A robot arm's swing axis ends in a hard stop. A pin on the arm pushes a slider along a straight guide. This part must absorb the blow, in either direction, and is renewed after a hit.

Datum: centre of the guide, on its flat bed; y runs along the guide.

- The slider's rib stands up through the bed, 21.5 mm wide and 112 mm long, with 5 mm corner radii. It must be free to move ±34 mm before it meets the part.
- Two ductile iron walls stand on the bed, 10 mm high and 44 mm apart, with their ends at y = ±89.7 mm. The outer wall is 14 mm wide. Their ends may take 400 MPa in bearing.
- Beyond the walls, 50 mm is free on the outer side of the centreline. On the inner side 39 mm is free, for a 6 mm gauge pin enters the bed 42 mm from the centreline, at y = 107 mm.
- A 4 mm keeper plate is screwed on top of the outer wall. It reaches 10 mm inward from the wall, over y = ±28 mm, and holds the part down.
- The pin's end passes 22 mm above the bed.
- Absorb 3.9 kJ, arriving at 0.7 m/s, within 65 mm and at no more than 105 kN.
- Dusty hall, 0 to 45 °C.
- 300 a year.

Nearly 4 kJ in 65 mm calls for metal that yields over a long way. A closed link round the slider does this in both directions: the slider drives one head on, the walls hold the other back, and the two legs stretch.

Annealed 304 is chosen for its large, even elongation. The legs are 8 × 10 mm and about 172 mm long between their radii, 27.5 cm³ in all. So 3.9 kJ is 142 J/cm³, which at a mean stress of about 460 MPa means 31% stretch, or 53 mm. At about 585 MPa the force ends near 94 kN.

The slot is 22 × 180 mm, with 5 mm corners to match the slider. The heads are 72 mm wide and 28 mm deep, and, with their corners rounded, bear 13 mm on each wall: 94,000 / (2 × 13 × 10) = 362 MPa. A 3 mm radius leads each leg into its head.

The outline is flat, so a laser cuts it from 10 mm plate without a tool. The stretch still needs a test.

The model, in FreeCAD:

```python
"""Swing buffer."""

import FreeCAD as App
import Part
from FreeCAD import Vector


def rounded(shape, x, radius):
    """Rounds the upright edges that stand at x and at -x."""
    edges = [e for e in shape.Edges if e.BoundBox.ZLength > 1 and abs(abs(e.CenterOfMass.x) - x) < 1e-4]
    return shape.makeFillet(radius, edges)


S_BUFFER_T, S_BUFFER_LEG, S_BUFFER_SPAN = 10, 8, 180  # annealed plate; by calculation it takes 5000 J over the full 65 mm, and 3900 J are needed
S_BUFFER_HEAD, S_BUFFER_ROOT = (72, 28), 3  # a head's width and depth, and the radius in which a leg leaves it
T_THROAT = 22
S_LUG_END = S_BUFFER_SPAN / 2 + S_BUFFER_HEAD[1]
SLIDER_CORNER = 5

waist, ear, neck = T_THROAT / 2 + S_BUFFER_LEG, S_BUFFER_HEAD[0] / 2, S_BUFFER_SPAN / 2
quarter = [(waist, neck), (ear, neck), (ear, S_LUG_END)]
half = [(x, -y) for x, y in quarter[::-1]] + quarter
corners = [Vector(side * x, side * y, 0) for side in (1, -1) for x, y in half]

link = Part.Face(Part.makePolygon(corners + corners[:1])).extrude(Vector(0, 0, S_BUFFER_T))
link = rounded(link, waist, S_BUFFER_ROOT)
link = rounded(link, ear, 1)

throat = Part.makeBox(T_THROAT, 2 * neck, S_BUFFER_T, Vector(-T_THROAT / 2, -neck, 0))
link = link.cut(rounded(throat, T_THROAT / 2, SLIDER_CORNER))

result = link
Part.show(result)
```
